A cooling unit is bolted against the outside of a cabinet's door. Rain and dust must not get in between its flange and the door, to IP55.

- Door: painted steel with a cut-out of 454 × 748 mm.
- Flange: 514 × 790 mm outside, centred on the cut-out; its own opening is smaller than the door's.
- Ten M6 bolts in two upright rows, 486 mm apart. Each row has five at 165 mm, centred on the height.
- A steel spacer, 12 mm across and 4 mm long, surrounds each bolt and sets the gap between flange and door. The spacers take the bolts' force.
- Two people lift the unit into place. Seal and spacers must stay on the flange meanwhile, before any bolt is in.
- Temperature −15 to +55 °C, with sun and rain on the outer edge.
- One per cabinet, 500 a year.

The gap is fixed at 4 mm, so the seal's free thickness decides how hard it presses. Foam of 6 mm is squeezed by a third, which leaves some spring for uneven paint and sheet. It must be soft closed-cell EPDM: open cells would let the rain soak through, and EPDM stands the sun and −15 to +55 °C.

The frame covers all the land that flange and door share: 30 mm wide at the sides and 21 mm at top and bottom. It is cut in one piece, so there are no joints at the corners for water to find.

Its ten holes are 11.6 mm, slightly smaller than the 12 mm spacers. The foam grips these, and its adhesive face holds the frame on the flange, so the fitters have both hands for the unit. Beside each hole at least 8 mm of foam remain toward the outer edge.

Top and bottom have no bolts over 486 mm and rely on the stiffness of flange and door; a spray test must show that they seal. A steel-rule die cuts outline, opening and holes in one stroke, and is cheap enough for 500 a year.

The model, in OpenSCAD:

```openscad
// Cooler gasket.

$fn = 96;

CUTOUT_W = 454;
CUTOUT_H = 748;
FLANGE_W = 514;
FLANGE_H = 790;
GASKET_T = 6;
GASKET_STOP_D = 12;
STOP_GRIP = 0.4;  // the foam holds its spacers until the screws are in
MOUNT_X = 243;
MOUNT_PITCH = 165;
MOUNTS = [for (s = [-1, 1], k = [-2:2]) [s * MOUNT_X, k * MOUNT_PITCH]];

hole = GASKET_STOP_D - STOP_GRIP;

module circles(places, d) {
    for (p = places)
        translate(p)
            circle(d = d);
}

module rounded_rectangle(w, h, r) {
    offset(r = r)
        square([w - 2 * r, h - 2 * r], center = true);
}

module frame() {
    linear_extrude(height = GASKET_T)
        difference() {
            rounded_rectangle(FLANGE_W, FLANGE_H, 6);
            rounded_rectangle(CUTOUT_W, CUTOUT_H, 2);
            circles(MOUNTS, hole);
        }
}

frame();
```
